- Seats a round thruster motor on the edge of a flat frame plate, under two steel bands. Needed: 72 a year.
- Datum: the motor's axis, with lengths measured from its back face.
- Motor: 75 mm diameter, cylindrical up to 150 mm, then tapering.
- Plate: 8 mm thick, lying in a plane through the axis. Its edge runs 43.5 mm from the axis, at least from 40 to 155 mm. A notch in that edge, 20.4 mm long and 4 mm deep, is centred at 98 mm.
- Bands: 12 mm wide, at 55 and 140 mm. Each runs straight from the motor's sides to a slot in the plate, where it is 8 mm wide and 62 mm from the axis. The cradle must stay inside them.
- Load: 350 N of thrust along the axis, either way.
- Sea water, 1,000 m deep.

A round can on an 8 mm plate edge would rock and wear its coat, so the cradle turns that edge into a curved seat 24 mm wide and 110 mm long. It ends at 150 mm, where the motor's taper begins.

Two lips, 4 mm high and 8.3 mm apart, straddle the plate and stop the cradle from tipping. Between them a 20 mm long key fills the plate's notch and takes the thrust: 350 / (8 × 4) = 11 MPa, which PA12 bears easily. The bands' grip carries the thrust from motor to cradle.

The width follows from the bands. At the lips' tips, 47.5 mm from the axis, they are 13.6 mm out from the middle, and the cradle reaches 12 mm. Under the motor 6 mm of solid nylon remains.

The part is sintered from nylon powder. Seat, lips and key come in one piece without tooling, and solid nylon has no cavity for the sea to crush.

The model, in CadQuery:

```python
"""Thruster cradle."""

import cadquery as cq

PLATE_T = 8
CAN_D = 75
NOSE_CONE = (150, 185)
NOSE_END = 200
HANGER_Z = (40, 155)
HANGER_GAP = 6
CRADLE_W, CRADLE_LIP, CRADLE_KEY = 24, 4, (88, 108)


def slab(x0, x1, y0, y1, z0, z1):
    return (
        cq.Workplane("XY")
        .box(abs(x1 - x0), abs(y1 - y0), abs(z1 - z0))
        .translate(((x0 + x1) / 2, (y0 + y1) / 2, (z0 + z1) / 2))
    )


seat = CAN_D / 2 + HANGER_GAP
cradle = slab(-CRADLE_W / 2, CRADLE_W / 2, CAN_D / 2 - 3, seat + CRADLE_LIP, HANGER_Z[0], NOSE_CONE[0])
for z0, z1 in ((0, CRADLE_KEY[0]), (CRADLE_KEY[1], NOSE_END)):
    cradle = cradle.cut(slab(-PLATE_T / 2 - 0.15, PLATE_T / 2 + 0.15, seat, seat + CRADLE_LIP, z0, z1))
cradle = cradle.cut(cq.Workplane("XY").circle(CAN_D / 2).extrude(NOSE_END))

result = cradle
```
